Design the cover that forms the roof, front and back of a floor robot's cleaning head, 2,000 a year. Measure x from the robot's centreline, y rearward and z from the floor; the roller, 90 mm across its bristles, turns about y −25, z 45. Steel end plates, 3 mm thick, have their inner faces at x −226 and 240. A litter tray slides in sideways ahead of the roller, from y −161.5 to −81 and up to z 114, on a plate whose top is at z 41. The cover permanently carries steel parts: a 40 mm suction tube at (40, −105), two 4 mm lifting ears at x 30.7 and 49.3, y −20, and two 4 mm link ears behind it at x ±189. The lift pulls 80 N, and a step can push the head back with 375 N. The head rides 4 mm lower at work, and 8 mm lower once its gauge wheels are fully reset for worn bristles; in both settings this cover must stay 10 mm off the floor. Hands reach in for tray and roller.

Its steel neighbours stay on for good, so I weld them to it. It is weldable S235, 2 mm thick, laser cut and folded twice into a channel.

The roof's underside is at z 116, 2 mm above the tray. The front wall ends at z 37, just below the tray's plate, and closes that side. The rear wall stands 6 mm behind the bristles and runs down to z 18, which leaves 14 mm at work with new bristles, and the required 10 mm once the wheels are fully reset for wear and the head rides 8 mm lower. A wall down to z 14 would keep 10 mm with new bristles, but only 6 mm after the reset, and miss by 4 mm.

The laser also cuts the welding jig into the sheet. Tabs 20 mm long enter the end plates and stop 0.5 mm short of their outer faces, leaving room for weld. Slots of 4.2 × 20.2 mm locate the four ears, and a 40.3 mm hole locates the tube.

The edges of both lower lips are broken by 0.3 mm for the hands. The head is powder coated after welding, so the joints are covered too.

The part in FreeCAD (millimetres):

```python
"""Head housing. The edges of both lips are broken, for the hand that takes out the tray or the roller."""

import FreeCAD as App
import Part
from FreeCAD import Vector

BRACKET_X = 187
HEAD_Y0, HEAD_Y1, HEAD_Z, HEAD_T, CHEEK_T, CHEEK_L, CHEEK_R = -167, 28, 118, 2, 3, 240, -226
HEAD_LOW, TAB_L = 18, 20  # the rear wall's lower edge, 10 off the floor when the head rides 8 lower; the tabs that locate its parts for welding
GUIDE_Z = 41
LINK_T = 4
LIFT_EAR_X = 9.3
HEAD_LIFT = (40, -20)
RISER = (40, -105)
NOZZLE_D = 40


def block(x0, x1, y0, y1, z0, z1):
    return Part.makeBox(x1 - x0, y1 - y0, z1 - z0, Vector(x0, y0, z0))


def folded(corners, thickness, width):
    """Sheet with two bends under its top, inside radius one thickness, reaching width along x."""
    sheet = Part.Face(Part.makePolygon(corners + corners[:1])).extrude(Vector(width, 0, 0))
    top = max(c.z for c in corners)
    for z, radius in ((top - thickness, thickness), (top, 2 * thickness)):
        bends = [e for e in sheet.Edges if e.BoundBox.XLength > width / 2 and abs(e.CenterOfMass.z - z) < 0.01]
        sheet = sheet.makeFillet(radius, bends)
    return sheet


CHEEK_TABS = ((-48, HEAD_Z - HEAD_T / 2, TAB_L, HEAD_T), (HEAD_Y1 - HEAD_T / 2, 70, HEAD_T, TAB_L))  # y, z, and their sizes along y and z
EAR_TAB_Z = 80


def head_housing_sheet():
    profile = [
        (HEAD_Y0, GUIDE_Z - 4),
        (HEAD_Y0, HEAD_Z),
        (HEAD_Y1, HEAD_Z),
        (HEAD_Y1, HEAD_LOW),
        (HEAD_Y1 - HEAD_T, HEAD_LOW),
        (HEAD_Y1 - HEAD_T, HEAD_Z - HEAD_T),
        (HEAD_Y0 + HEAD_T, HEAD_Z - HEAD_T),
        (HEAD_Y0 + HEAD_T, GUIDE_Z - 4),
    ]
    housing = folded([Vector(CHEEK_R, y, z) for y, z in profile], HEAD_T, CHEEK_L - CHEEK_R)
    tabs = [block(CHEEK_R - CHEEK_T + 0.5, CHEEK_L + CHEEK_T - 0.5, y - long / 2, y + long / 2, h - high / 2, h + high / 2) for y, h, long, high in CHEEK_TABS]
    housing = housing.multiFuse(tabs).removeSplitter()

    cuts = [Part.makeCylinder((NOZZLE_D + 0.3) / 2, 12, Vector(RISER[0], RISER[1], HEAD_Z - 6))]
    width, length = LINK_T + 0.2, TAB_L + 0.2
    for side in (1, -1):
        x, y = HEAD_LIFT[0] + side * LIFT_EAR_X, HEAD_LIFT[1]
        cuts.append(block(x - width / 2, x + width / 2, y - length / 2, y + length / 2, HEAD_Z - 6, HEAD_Z + 6))
        x = side * (BRACKET_X + LINK_T / 2)
        cuts.append(block(x - width / 2, x + width / 2, HEAD_Y1 - 6, HEAD_Y1 + 6, EAR_TAB_Z - length / 2, EAR_TAB_Z + length / 2))
    return housing.cut(cuts)


housing = head_housing_sheet()
lips = [e for e in housing.Edges if e.BoundBox.XLength > 1 and e.BoundBox.ZMax < GUIDE_Z]
housing = housing.makeChamfer(0.3, lips)

result = housing
Part.show(result)
```
